Please design the joint between a drone's landing skid and one of its legs. The skid is a 22 mm tube that runs straight through. The leg, a 20 mm tube with a 2 mm wall, meets it at a right angle, and its end stands 22 mm from the skid's axis. Neither tube may be drilled here, since both bend as springs. When the drone lands hard, the skid pushes up the leg with 1.6 kN and across it with 0.6 kN. Users must be able to take out a bent leg or skid with one hand tool. The joint lies close to wet ground, in soil and spray residue. The yearly need is 480.

Since the tubes can't be drilled, the joint has to grip them. One 1.5 mm slit runs through both the skid's ring and the leg's socket. A single M4 screw across the neck, 16 mm from the skid's axis, closes both at once, so one key loosens both tubes.

The bores are 0.05 mm over their tubes, so little of the screw's force is spent on closing play. Walls are 3 mm. The socket holds the leg over 24 mm against the sideways push, and the ring is 28 mm long on the skid.

The main push doesn't rely on grip: the leg's end stands on the neck, where 1.6 kN on the wall of a tube 2 mm thick is about 14 MPa. That is easy for 6061. The piece is milled, which needs no tooling beyond a fixture, and anodised against the wet.

The part in CadQuery (millimetres):

```python
"""Skid tee. The skid's axis is z, and the leg points along +x."""

import cadquery as cq

CLEAR = {3: 3.4, 4: 4.5, 5: 5.5, 6: 6.6}
LEAD_IN = 0.5
CLAMP_PLAY = 0.05  # a clamp's bore over its tube
SLIT = 1.5
SKID_D = 22
LEG_D = 20
TEE_WALL, TEE_NECK, TEE_SCREW, TEE_SOCKET = 3, 11, 5, 24  # neck and screw from the skin of the tube that passes through
FROM_X = (False, True, True)

host = SKID_D
branch = LEG_D

r, neck = host / 2 + TEE_WALL, host / 2 + TEE_NECK

clamp = (
    cq.Workplane("XY")
    .circle(r)
    .extrude(r, both=True)
    .union(cq.Workplane("XY").box(neck, 2 * r, 2 * r, centered=FROM_X))
    .cut(cq.Workplane("XY").circle((host + CLAMP_PLAY) / 2).extrude(r, both=True))
)
socket = (
    cq.Workplane("YZ", origin=(neck, 0, 0))
    .circle(branch / 2 + TEE_WALL)
    .circle((branch + CLAMP_PLAY) / 2)
    .extrude(TEE_SOCKET)
)
part = (
    clamp.union(socket)
    .faces(">X")
    .edges(cq.selectors.RadiusNthSelector(0))
    .chamfer(LEAD_IN)
    .faces(">Z")
    .edges(cq.selectors.RadiusNthSelector(0))
    .chamfer(LEAD_IN)
)

screw = cq.Workplane("XZ", origin=(host / 2 + TEE_SCREW, 0, 0))
part = part.cut(screw.circle(4 / 2).extrude(2 * r, both=True))
part = part.cut(screw.circle(CLEAR[4] / 2).extrude(-r))

part = part.cut(cq.Workplane("XY").box(4 * neck, SLIT, 6 * r, centered=FROM_X))

result = part
```
